A small cable chain lies on its side and rolls along the top of a slide beam; it needs a shelf to run on, 40 a year. Measure x from the beam's left end, y forward from its rear edge and z from its top, whose front edge is at y = 29. The chain, 12 mm across, has its fixed run centred at y = 7 and its moving run at y = 37, both with their underside about 8 mm up. Its fixed end takes M3 screws at x = 285.5 and 313.5, y = 16.5. The beam has M3 threads at x = 93.5, 178.5 and 268.5, y = 10. A sensor ends at x = 26.5, and its 2.5 mm lead must reach a hole at x = 82.5, y = 8. A moving flag passes up to 5 mm above the beam from y = 22 forward, and the carriage passes from y = 42. The chain weighs about 40 g with the tubes and lead in it, and never stops rubbing.

The chain slides here at every stroke, so the shelf is acetal, milled from strip. It is 292 mm long and starts just past the sensor.

The rear part is a bar 20 mm wide and 8 mm high, screwed to the beam with three sunk M3 screws. The fixed run lies on it, and the chain's end is screwed into two threads that use the full 8 mm.

The moving run is out in front of the beam, with the flag passing underneath. So only a lip goes forward there, 21 mm long and 2 mm thick. Its underside is 6 mm up, 1 mm above the flag, and its edge stops 1 mm short of the carriage. It carries 10 of the chain's 12 mm width. A lip 3 mm thick would touch the flag; with so little weight on it, 2 mm is enough.

A groove 5 mm wide along the underside takes the sensor's lead to its hole, out of the chain's way.

CAD program (build123d, mm):

```python
"""Chain shelf.

x = 0 is the shelf's left end, 28.5 from the beam's left end; y = 0 is the middle of the bar, 10 forward of the beam's
rear edge, and y points to the rear; z = 0 is the beam's top.
The constants count in the whole machine, where the beam's left end is at x = 1.5, its rear edge at y = 218 and its top at z = 228.
"""

import math
from collections import namedtuple
from build123d import *

RIGHT = (1, 0, 0)
LEFT = (-1, 0, 0)
BACK = (0, 1, 0)
UP = (0, 0, 1)
REAR = 218
BEAM_TOP = 228
WEB_Y = 202
BEAM_Y = (WEB_Y + REAR) / 2
CARRIAGE_X = 328
CABLE_HOLES = (84, 341, 355)
SHELF_X, SHELF_W, SHELF_T, SHELF_LIP, SHELF_GROOVE = (30, 322), 20, 8, (21, 2), 5
CHAIN_H = 12
CHAIN_R = 15
CHAIN_HOLE_Y = -9.5
ANCHOR_HOLES = (7, 35)
CHAIN_HOLES = (5, 17)
CHAIN_END_X = 24.5
ANCHOR_AT = (SHELF_X[1], REAR - 1 - CHAIN_H / 2, BEAM_TOP + SHELF_T)
CHAIN_AT = (CARRIAGE_X + CHAIN_END_X, ANCHOR_AT[1] - 2 * CHAIN_R, ANCHOR_AT[2] + 0.5)
Screws = namedtuple("Screws", "name kind m length grip sink places")
CAP = "ISO4762"
BUTTON = "ISO7380"
SUNK = "ISO10642"
SHOULDER = "shoulder screw"
PITCH = {3: 0.5, 4: 0.7, 5: 0.8, 8: 1.25}
TAP_DRILL = {3: 2.5, 4: 3.3, 5: 4.2, 8: 6.8}
CLEARANCE = {3: 3.4, 4: 4.5, 5: 5.5, 8: 9}
COUNTERBORE = {3: 6.5, 4: 8, 5: 10, 8: 15}
HEADS = {CAP: {3: (5.5, 3), 4: (7, 4), 5: (8.5, 5), 8: (13, 8)}, BUTTON: {3: (5.7, 1.65), 4: (7.6, 2.2), 5: (9.5, 2.75)},
         SUNK: {3: (6.72, 1.86), 4: (8.96, 2.48), 5: (11.2, 3.1)}, SHOULDER: {4: (9, 4)}}
SCREWS = []


def facing(at, way, across=None):
    """A place whose z axis points the given way."""
    return Plane(at, x_dir=across or (BACK if way in (LEFT, RIGHT) else RIGHT), z_dir=way).location


def screws(name, kind, m, length, grip, out, heads, sink=0):
    """Screws that enter a face at `heads`, sit `sink` below it, and pass `grip` before their thread takes."""
    SCREWS.append(Screws(name, kind, m, length, grip, sink, [facing(Vector(at) - Vector(out) * sink, out) for at in heads]))
    return SCREWS[-1]


SHELF_Y = REAR - SHELF_W / 2
SHELF_SCREWS = screws("Chain shelf screw", CAP, 3, 10, SHELF_T - 4, UP, [(x, SHELF_Y, BEAM_TOP + SHELF_T) for x in (95, 180, 270)], 4)
ANCHOR_SCREWS, CHAIN_SCREWS = [screws(name, BUTTON, 3, length, 2, UP, [(x - back, y + CHAIN_HOLE_Y, z + 2) for back in holes])
                               for name, length, (x, y, z), holes in (("Chain anchor screw", 8, ANCHOR_AT, ANCHOR_HOLES),
                                                                      ("Chain screw", 6, CHAIN_AT, CHAIN_HOLES))]
CUT = Mode.SUBTRACT
POINT = math.tan(math.radians(20))  # cone of a 140 degree drill


def outline(*corners):
    """A sketch through corners (u, v) or (u, v, radius)."""
    with BuildSketch() as shape:
        Polygon(*[c[:2] for c in corners], align=None)
        for u, v, *radius in corners:
            if radius:
                fillet(shape.vertices().sort_by_distance((u, v, 0))[0], radius[0])
    return shape.sketch


def block(xs, ys, zs, mode=Mode.ADD):
    with Locations((min(xs), min(ys), min(zs))):
        Box(abs(xs[1] - xs[0]), abs(ys[1] - ys[0]), abs(zs[1] - zs[0]), align=Align.MIN, mode=mode)


def both(half):
    return -half, half


def turned(*corners):
    """A solid of revolution about z from corners (r, z)."""
    with BuildPart() as solid:
        with BuildSketch(Plane.XZ):
            add(outline(*corners))
        revolve(axis=Axis.Z)
    return solid.part


def sink_tool(tool, origin, places):
    """Cuts the tool at each place; origin is where the piece stands in the product."""
    with Locations(*[Pos(-Vector(origin)) * at for at in places]):
        add(tool, mode=CUT)


def clearance_holes(origin, *groups):
    for s in groups:
        r, head = CLEARANCE[s.m] / 2, HEADS[s.kind][s.m][0] / 2
        mouth = [(0, 0), (head, 0), (r, r - head)] if s.kind == SUNK else [(0, 0), (r, 0)]
        if s.sink:
            mouth = [(0, s.sink), (COUNTERBORE[s.m] / 2, s.sink), (COUNTERBORE[s.m] / 2, 0), (r, 0)]
        sink_tool(turned(*mouth, (r, -s.grip), (0, -s.grip)), origin, s.places)


def blind_thread(m, top, engaged):
    """A tapped hole: the thread runs 1.5 pitches past the screw, the drill three more."""
    end = top - math.ceil(engaged + 1.5 * PITCH[m])
    core, floor = TAP_DRILL[m] / 2, end - math.ceil(6 * PITCH[m]) / 2
    return turned((0, top), (m / 2, top), (m / 2, end), (core, end), (core, floor), (0, floor - core * POINT))


def tapped_holes(origin, *groups, through=0):
    for s in groups:
        tool = turned((0, -s.grip), (s.m / 2, -s.grip), (s.m / 2, -s.grip - through), (0, -s.grip - through)) if through else blind_thread(s.m, -s.grip,
                s.length - s.grip)
        sink_tool(tool, origin, s.places)


SHELF_AT = (SHELF_X[0], SHELF_Y, BEAM_TOP)

length, under = SHELF_X[1] - SHELF_X[0], SHELF_T - SHELF_LIP[1]
with BuildPart() as shelf:
    block((0, length), both(SHELF_W / 2), (0, SHELF_T))
    block((0, length), (-SHELF_W / 2 - SHELF_LIP[0], 0), (under, SHELF_T))  # the lip carries the chain's bend and its moving run
    with BuildSketch():  # way of the left limit sensor's lead
        with Locations((0, BEAM_Y - SHELF_Y)):
            SlotCenterToCenter(2 * (CABLE_HOLES[0] + 2 - SHELF_X[0]), SHELF_GROOVE)
    extrude(amount=under, mode=CUT)
    clearance_holes(SHELF_AT, SHELF_SCREWS)
    tapped_holes(SHELF_AT, ANCHOR_SCREWS, through=SHELF_T)

result = shelf.part
```
